An inspection ROV carries a second camera low in front, out on an arm where it gets knocked. Datum: y aft from the front face of the vehicle's front cradle, x across, in mm.
- Cradle: a flat underside, 12.7 deep from y 0 to 12.7, with M4 threads at x ±14, y 6.35.
- Camera: a foot 16 wide with its underside level with the cradle's, and M4 threads at x 0, y -37 and -57. The camera's front edge is at y -75. From y -64 forward its rim hangs 4 below the foot's underside, so the arm must end behind that.
- Load: 150 N downwards at that front edge.
- The arm lies under both and is screwed from below.
- Sea water, 500 a year.

Both seats are level, so a flat plate under them is enough: laser-cut aluminium, tumbled and anodised, with no bends.

The knock decides the thickness. At the cradle's screw line the moment is 150 N × 81 mm = 12.2 N m. The arm is 44 mm wide there, less two 4.5 mm holes. With 4.76 mm plate that gives 92 MPa, a third of the yield stress of 276 MPa. Plate of 3 mm would see about 230 MPa, too near the limit for a part that is hit often.

The arm's rear edge bears up against the cradle's back edge, 6.35 mm behind the screws. Each screw is then pulled with about 1 kN, which stainless M4 carries. Toward the camera the moment falls, so the plate tapers to 20 mm, just wider than the foot.

The part in build123d (millimetres):

```python
"""Camera arm. y is aft from the vehicle's middle, so the cradle's front face is at y -162; z is up from the plate's underside."""

from build123d import *

CLEAR = {2: 2.4, 2.5: 2.9, 3: 3.4, 4: 4.5, 5: 5.5, 6: 6.4, 10: 10.2, 12: 12.2}
CRADLE_T = 12.7
CRADLE_FOOT_X = 14
MAIN = dict(bore=101.6, land=103.6, outside=114.3, length=298, opening=84, circle=108, face_ring=92)
LIP_T = 7
CAP_T = 6
CAP_Y = MAIN["length"] / 2 + LIP_T
FACE_Y = CAP_Y + CAP_T
EYE_SCREW_Y = (-199, -219)
ARM_PLATE_T = 4.76


def both_sides(half):
    return half + [(-p[0], *p[1:]) for p in reversed(half)]


def outline(points, plane=Plane.XY):
    """A closed sketch through (u, v) or (u, v, corner radius)."""
    if sum(a[0] * b[1] - b[0] * a[1] for a, b in zip(points, points[1:] + points[:1])) < 0:
        points = points[::-1]
    with BuildSketch(plane) as sketch:
        Polygon(*[p[:2] for p in points], align=None)
        for u, v, radius in [p for p in points if len(p) == 3 and p[2]]:
            fillet(sketch.vertices().sort_by_distance((u, v, 0))[0], radius)
    return sketch.sketch


def facing(point, way):
    return Plane(origin=point, z_dir=way).location


def rod(points, way, d, length, mode=Mode.ADD):
    with Locations(*[facing(p, way) for p in points]):
        Cylinder(d / 2, length, align=(Align.CENTER, Align.CENTER, Align.MIN), mode=mode)


def drilled(points, way, d, depth):
    rod(points, way, d, depth, Mode.SUBTRACT)


def through(spots, d):
    drilled([(u, v, -100) for u, v in spots], UP, d, 200)


UP = (0, 0, 1)
SIDES = (1, -1)
ARM_PLATE_HOLES = [(s * CRADLE_FOOT_X, CRADLE_T / 2 - FACE_Y) for s in SIDES] + [(0, y) for y in EYE_SCREW_Y]

with BuildPart() as arm:
    extrude(outline(both_sides([(10, EYE_SCREW_Y[1] - 6.5, 4), (22, -FACE_Y - 6, 10), (22, CRADLE_T + 1 - FACE_Y, 4)])), ARM_PLATE_T)
    through(ARM_PLATE_HOLES, CLEAR[4])

result = arm.part
```
